This is the lower case of a sprung gripper finger. It carries the guide in which the finger slides. Depths are from the seam with the aluminium lid above.

- The lid is 41 mm across. Its skirt, 36.6 mm across, reaches 6 mm into the case and has four M2 threads at depth 3.5 mm (0°, 90°, 180°, 270°).
- The guide is a steel nut, 12 mm across and 21 mm long, glued in with its lower face at depth 36.5 mm. A key at its mid-length, on the 90° side, 2 mm wide, 6 mm long and 0.7 mm proud, stops it turning.
- A 34 mm disc moves above the nut, with its lower face never below depth 13.5 mm.
- A 10 mm stem leaves downwards and slides 5 mm. Below depth 45 mm the room belongs to the fingertip.
- When the gripper shuts, the axes of the two cases come within 41.2 mm, and screws at 0° and 180° face each other.
- Load: 20 N sideways at depth 93 mm.
- 4,000 a year; light weight is welcome at the jaw.

Light weight and 4,000 pieces a year point to a moulding, here in ABS with 2 mm walls and 0.6° of draft. The mould opens along the finger's axis. The four screw holes lie across it, so they are drilled and countersunk after moulding.

The side load tries to tip the nut with about 1.35 Nm. The nut therefore sits in a boss 20 mm high that rises from the floor. Four ribs, 1.2 mm thick at the top, tie the boss to the outer wall. A keyway in the boss takes the nut's key. Inside fillets of 1 mm, and 0.6 mm at the ribs, keep the corners from cracking.

The cup is 41 mm across at the seam. When the gripper shuts, only 0.2 mm may remain between two cups, so no screw head can stand out. The M2 holes are countersunk to 4.8 mm, and the heads lie just under the skin.

A neck round the stem ends at depth 44 mm. Its 10.6 mm hole clears the stem by 0.3 mm, so only the steel nut guides it.

CAD program (build123d, mm):

```python
"""Finger cup. Z points up along the finger's axis; the seam with the lid is at Z = -133, and depths count down from there."""

import math
from build123d import *

BOND = 0.025
CLEAR = {2: 2.4, 2.5: 2.9, 3: 3.4, 4: 4.5, 5: 5.5, 6: 6.6}


def tan(degrees):
    return math.tan(math.radians(degrees))


def at_angle(r, degrees, z=0):
    return (r * math.cos(math.radians(degrees)), r * math.sin(math.radians(degrees)), z)


POD_R, POD_SEAM, POD_END, POD_NECK_R, POD_NECK_END, POD_WALL = 20.5, -133, -171.5, 7, -177, 2
POD_SCREW_ANGLES = (0, 90, 180, 270)
POD_SCREW_DROP, POD_COUNTERSINK = 3.5, 4.8  # the heads lie under the skin, so two cups can come within 0.2 of each other
STEM_D = 10
SPLINE_NUT = (12, 21)
SPLINE_KEY = (0.7, 2, 6)
POD_RIB = 1.2
SHELL_DRAFT = 0.6  # degrees that the cup's sides lean
SHELL_FILLET = 1
RIB_FILLET = 0.6


def half_section(*corners):
    """Half of a round piece's section, from corners (r, z); a third number chamfers the corner, or rounds it if negative."""
    with BuildSketch(Plane.XZ) as section:
        with BuildLine():
            Polyline(*[c[:2] for c in corners], close=True)
        make_face()
        for r, z, size in (c for c in corners if len(c) == 3):
            corner = section.vertices().sort_by_distance((r, z, 0))[0]
            chamfer(corner, size) if size > 0 else fillet(corner, -size)
    return section.sketch


def turned(*sections):
    with BuildPart() as piece:
        for section in sections:
            revolve(section, Axis.Z)
    return piece.part


def facing(at, outward):
    """A place on a face, with its Z pointing out of the material."""
    return Location(Plane(at, z_dir=outward))


def bore(places, d, depth):
    with Locations(*places):
        Cylinder(d / 2, depth, align=(Align.CENTER, Align.CENTER, Align.MAX), mode=Mode.SUBTRACT)


def countersink(places, d):
    with Locations(*places):
        Cone(0, d / 2, d / 2, align=(Align.CENTER, Align.CENTER, Align.MAX), mode=Mode.SUBTRACT)


def radial(r, angle, z):
    return facing(at_angle(r, angle, z), at_angle(1, angle))


POD_SCREW_Z = POD_SEAM - POD_SCREW_DROP
POD_FLOOR = POD_END + POD_WALL
NUT_TOP = POD_FLOOR + SPLINE_NUT[1]
NECK_HOLE_R = STEM_D / 2 + 0.3


def finger_cup_section():
    """A boss on the floor takes the ball spline's nut."""
    low, lean, seat = POD_R - (POD_SEAM - POD_END) * tan(SHELL_DRAFT), SPLINE_NUT[1] * tan(SHELL_DRAFT), SPLINE_NUT[0] / 2 + BOND
    return half_section((NECK_HOLE_R + 0.2, POD_FLOOR), (seat, POD_FLOOR), (seat + lean, NUT_TOP - 1), (seat + POD_WALL - lean, NUT_TOP - 1),
                        (seat + POD_WALL, POD_FLOOR, -SHELL_FILLET), (low - POD_WALL, POD_FLOOR, -5), (POD_R - POD_WALL, POD_SEAM), (POD_R, POD_SEAM), (low, POD_END, -7),
                        (POD_NECK_R + 0.3, POD_END, -1.5), (POD_NECK_R, POD_NECK_END), (NECK_HOLE_R, POD_NECK_END))


def cup_moulding():
    inner, outer = SPLINE_NUT[0] / 2 + POD_WALL / 2, POD_R - POD_WALL / 2 - 0.4
    with BuildPart() as cup:
        shell = revolve(finger_cup_section(), Axis.Z)
        with BuildSketch(Plane.XY.offset(NUT_TOP - 2)):  # four ribs stay the boss
            with PolarLocations((inner + outer) / 2, 4, 45):
                Rectangle(outer - inner, POD_RIB)
        ribs = extrude(amount=POD_FLOOR - NUT_TOP + 1.5, taper=-SHELL_DRAFT, mode=Mode.PRIVATE)
        ribs &= turned(half_section((0, POD_FLOOR - 1), (outer, POD_FLOOR - 1, -5), (outer + 0.4, NUT_TOP), (0, NUT_TOP)))
        ribs = add(ribs)
        fillet(new_edges(shell, ribs, combined=cup.part), RIB_FILLET)
        with BuildSketch(Plane.XY.offset((POD_FLOOR + NUT_TOP - SPLINE_KEY[2]) / 2 - 0.5)):  # keyway
            Rectangle(SPLINE_KEY[1] + 0.1, SPLINE_NUT[0] / 2 + SPLINE_KEY[0] + 0.1, align=(Align.CENTER, Align.MIN))
        extrude(amount=SPLINE_NUT[1], taper=-SHELL_DRAFT, mode=Mode.SUBTRACT)
    return cup.part


with BuildPart() as cup:
    add(cup_moulding())
    bore([radial(POD_R, a, POD_SCREW_Z) for a in POD_SCREW_ANGLES], CLEAR[2], 2 * POD_WALL)
    countersink([radial(POD_R, a, POD_SCREW_Z) for a in POD_SCREW_ANGLES], POD_COUNTERSINK)

result = cup.part
```
